All of a robot joint's output torque, 150 N m at peak, passes through this small part from the gear to the output flange.

Zero is the gear-side face of the output bearing's inner ring: bore 50, width 13, shoulder 61.9 across. On the gear side, at 2.85, comes a friction shim and then the gear's boss, 40 across, held by eight M4 screws on a 30 circle from 0°. A 20 mm shaft pilot follows through the boss and enters you by about 4, sealed by an O-ring of 1 mm cord.

From the output side the flange enters the ring by 2. It brings eight M5 screws on a 40 circle from 22.5°, and four 5 mm dowels on a 42 circle from 0°, which stand 6 out of its end. Those M5 screws must clamp the bearing's ring. A second 1 mm O-ring seals at the ring's bore. We use 600 a year.

Sixteen threads and four dowel holes share a ring between 20 and 50 across, with as little as 1.5 mm between neighbours. That rules out aluminium. I turn the hub from pre-hardened 42CrMo4, so nothing distorts after machining, then drill, tap and ream it.

The body is 49.99 across and stops 0.5 short of the flange, so the M5 screws pull the bearing's ring tight between the flange and the hub's collar. The collar is 58 across, inside the ring's shoulder, and can't touch the rollers. All threads run through the full 13.35 mm. Grease could creep along them past both O-rings, so all sixteen screws go in with sealing threadlocker, on the thread and under the head.

If the clamp slipped, the dowels would carry 150 / 0.021 / 4 = 1,790 N each, or 91 MPa in shear. Their holes are 5.03, for a slip fit, and blind toward the grease.

A recess 21.56 across and 1.35 deep in the bore's mouth holds the shaft's O-ring. A 0.7 mm chamfer at the other end makes half a groove for the second.

CAD program (CadQuery, mm):

```python
"""Large hub. The brief's zero, the gear-side face of the bearing's inner ring, lies at z = -45.5 here; the gear is toward +z."""

import math
import cadquery as cq

GEAR_PILOT = 0.01
SHIM = 0.15
DOWEL_SLIP = 0.03  # a dowel is pressed into one piece; its hole or slot in the other is so much wider
HUB_GLAND = (0.78, 1.35)
CRUSH = 0.7

bolts, m = 8, 4
case_z, proud = -56, 2.5
roller = (50, 80, 13)
hub_m, hub_pcd = 5, 40
hub_collar = (58, 3)
hub_dowel, hub_dowel_pcd = 5, 42
boss_bore, boss_pcd = 20, 30

roller_z = case_z - proud
hub_z = roller_z + roller[2]
boss_z = hub_z + hub_collar[1]
low, top = roller_z + 2.5, boss_z - SHIM
seat_d = roller[0] - GEAR_PILOT
gland_d = boss_bore + 2 * HUB_GLAND[0]

inner, outer = cq.selectors.RadiusNthSelector(0), cq.selectors.RadiusNthSelector(-1)

hub = (
    cq.Workplane("XY", origin=(0, 0, low))
    .circle(seat_d / 2)
    .extrude(hub_z - low)
    .faces(">Z")
    .workplane()
    .circle(hub_collar[0] / 2)
    .extrude(top - hub_z)
    .faces(">Z")
    .workplane()
    .cboreHole(boss_bore, gland_d, HUB_GLAND[1])
)
hub = hub.faces("<Z").edges(inner).chamfer(0.3)
hub = hub.faces("<Z").edges(outer).chamfer(CRUSH)
hub = hub.faces(">Z").edges(outer).chamfer(0.3)
hub = hub.faces(">Z").edges(inner).chamfer(0.2)
hub = hub.faces("|Z").faces(">Z[-2]").edges(inner).chamfer(0.2)  # the gland's floor

# tapped holes, right through
hub = (
    hub.faces(">Z")
    .workplane(origin=(0, 0, top))
    .polarArray(boss_pcd / 2, 0, 360, bolts)
    .hole(m)
    .faces(">Z")
    .workplane(origin=(0, 0, top))
    .polarArray(hub_pcd / 2, 180 / bolts, 360, bolts)
    .hole(hub_m)
)

# reamed dowel holes, blind, from below
dowel_d, depth = hub_dowel + DOWEL_SLIP, hub_dowel + 1
pilot = round(dowel_d - 0.2, 1) / 2
deep = depth + 1  # how far the drill's full diameter goes
dowel_hole = (
    cq.Workplane("XZ")
    .polyline([
        (0, 0),
        (dowel_d / 2, 0),
        (dowel_d / 2, depth),
        (pilot, depth),
        (pilot, deep),
        (0, deep + pilot * math.tan(math.radians(20))),
    ])
    .close()
    .revolve(360, (0, 0, 0), (0, 1, 0))
    .val()
)
dowel_holes = (
    cq.Workplane("XY", origin=(0, 0, low))
    .polarArray(hub_dowel_pcd / 2, 0, 360, bolts // 2)
    .eachpoint(lambda loc: dowel_hole.moved(loc), useLocalCoordinates=True)
)
for hole in dowel_holes.vals():
    hub = hub.cut(cq.Workplane(obj=hole))

result = hub
```
